A mechanic opens the 43 kg front hood of an orchard machine by a grip on each side, helped by a gas strut. The grip is fixed to a flat stainless panel 2 mm thick, with about 320 mm of clear length beside a latch. It should take a full hand and a hard pull of 200 N at its middle. Pesticide mist and daily washing reach it, and nothing may trap dirt or snag branches. Build 100 a year.

A bent round bar suits a grip that is washed daily, since it has no pockets or screw heads. It is 304 stainless, like the panel, and its two ends are welded straight on.

The bar is 8 mm thick and its legs are 220 mm apart, which leaves 212 mm inside for a hand. At 200 N in the middle, the bending moment is about 0.134 × 200 × 220 = 5.9 N m, or about 120 MPa. A 6 mm bar would see about 280 MPa and stay bent.

The grip's centreline stands 32 mm off the panel, so 28 mm is free behind it. That is enough for fingers but snug for thick gloves. Staying low keeps it out of the branches. Both corners are bent to the same 12 mm radius, so one bending tool makes the whole part.

The part in OpenSCAD (millimetres):

```openscad
// Handle.

$fn = 96;

HANDLE_L = 220;
HANDLE_H = 32;
HANDLE_D = 8;
HANDLE_R = 12;

BEND_X = HANDLE_L / 2 - HANDLE_R;
BEND_Z = HANDLE_H - HANDLE_R;
BEND_STEP = 360 / $fn;

// Sections along the handle: bend centre x, z and the angle turned so far
HANDLE_PATH = [
    [-BEND_X, 0, 0],
    for (a = [0 : BEND_STEP : 90]) [-BEND_X, BEND_Z, a],
    for (a = [90 : BEND_STEP : 180]) [BEND_X, BEND_Z, a],
    [BEND_X, 0, 180]
];

// A round bar of diameter d, bent at radius r through the sections of the path
module bent_bar(path, r, d) {
    n = $fn;
    last = len(path) - 1;

    points = [
        for (s = path, k = [0 : n - 1])
            let (t = 360 * k / n, reach = r + d / 2 * cos(t))
            [s[0] - reach * cos(s[2]), d / 2 * sin(t), s[1] + reach * sin(s[2])]
    ];

    sides = [
        for (i = [0 : last - 1], k = [0 : n - 1])
            let (next = (k + 1) % n)
            [i * n + k, i * n + next, (i + 1) * n + next, (i + 1) * n + k]
    ];

    ends = [
        [for (k = [n - 1 : -1 : 0]) k],
        [for (k = [0 : n - 1]) last * n + k]
    ];

    polyhedron(points, concat(sides, ends), convexity = 4);
}

bent_bar(HANDLE_PATH, HANDLE_R, HANDLE_D);
```
